Two load straps run up the back of a soft vest, 48 mm to each side of its middle. Each is 38 mm wide and 1.5 thick. At 305 mm above the vest's lower edge each turns 18° outward, toward its shoulder. Pulled with up to 187 N, it then pushes sideways with 2 × 187 × sin 9° = 59 N. Something has to keep both straps down on the vest and in their lanes at that turn, while they slide lengthwise.

At the hard settings a plastic hook on each strap's end follows it through the same place. It's 46 mm wide, comes straight up 48 mm off the middle, and its top stands 13 mm off the vest. The covers over the springs end at 292 mm up. Around that turn the vest's back is flat only from 294 to 332 mm up. Expect damp, dust and constant rubbing.

I bridge both lanes with a single band of 38 mm polyester webbing. It stands up to rubbing, and its width just fills the flat run from 294 to 332 mm up, so both ends can be tacked down without a pucker.

The hooks set the opening. Their outer edges lie 48 + 23 = 71 mm off the middle, and the band's raised part is 148 mm long, which leaves 3 mm at each side as they enter. Past the turn the straps draw them outward, so rubbing on the band's legs is to be tested. Its underside stands 15 mm off the vest, 2 mm above the hooks. The legs come down steeply, at 70°, so that a strap pushed outward meets a wall and not a wedge. Each ends in a 7 mm foot that is tacked to the shell.

Flat, the piece is a straight length of about 199 mm. The laser cuts it and seals the ends against fraying; the folds are made as it is sewn on.

The model, in CadQuery:

```python
"""Cross band, in its own coordinates: x runs down the back, y toward the wearer's right, z off the vest.
The middle of the feet's thickness is at z = 0. The band's middle, which sits on the middle of the back 313 above the vest's lower edge, is at x = 0, y = -9.7."""

import math
import cadquery as cq

WIDE = 38
WEB = 1.5
FOLD = 2.25  # tightest fold of webbing, at its middle
BAND_SPAN, BAND_LEG = 148, 70  # cross band
CHANNEL = (48, 14)  # room inside the covers over the springs: width, height
FOOT, PLAY = 7, 1  # tacked ends; how much higher the band's underside is than the room inside those covers

rise = CHANNEL[1] + PLAY
slope = math.radians(BAND_LEG)
leg = (rise - 2 * FOLD * (1 - math.cos(slope))) / math.sin(slope)  # straight part between the folds

# Half the band's length, as worn and in the flat
reach = BAND_SPAN / 2 + 2 * FOLD * math.sin(slope) + leg * math.cos(slope) + FOOT
flat = BAND_SPAN / 2 + 2 * FOLD * slope + leg + FOOT
middle = reach - flat

# Sharp corners of the middle line, and how far those of the two surfaces lie to either side
setback = FOLD * math.tan(slope / 2)
top, foot = BAND_SPAN / 2 + setback, reach - FOOT - setback
miter = WEB / 2 * math.tan(slope / 2)

half = [
    (top + miter, rise + WEB / 2),
    (foot + miter, WEB / 2),
    (reach, WEB / 2),
    (reach, -WEB / 2),
    (foot - miter, -WEB / 2),
    (top - miter, rise - WEB / 2),
]
outline = half + [(-y, z) for y, z in reversed(half)]


def at_fold(edge):
    """Not at the cut ends of the feet."""
    return abs(edge.Center().y - middle) < reach - FOOT / 2


def outside(edge):
    """On the outer side of a fold: the top of the band or the underside of the feet."""
    return abs(edge.Center().z - rise / 2) > rise / 2


band = (
    cq.Workplane("YZ", origin=(0, middle, 0))
    .polyline(outline)
    .close()
    .extrude(WIDE / 2, both=True)
)
band = band.edges("|X").filter(lambda e: at_fold(e) and not outside(e)).fillet(FOLD - WEB / 2)
result = band.edges("|X").filter(lambda e: at_fold(e) and outside(e)).fillet(FOLD + WEB / 2)
```
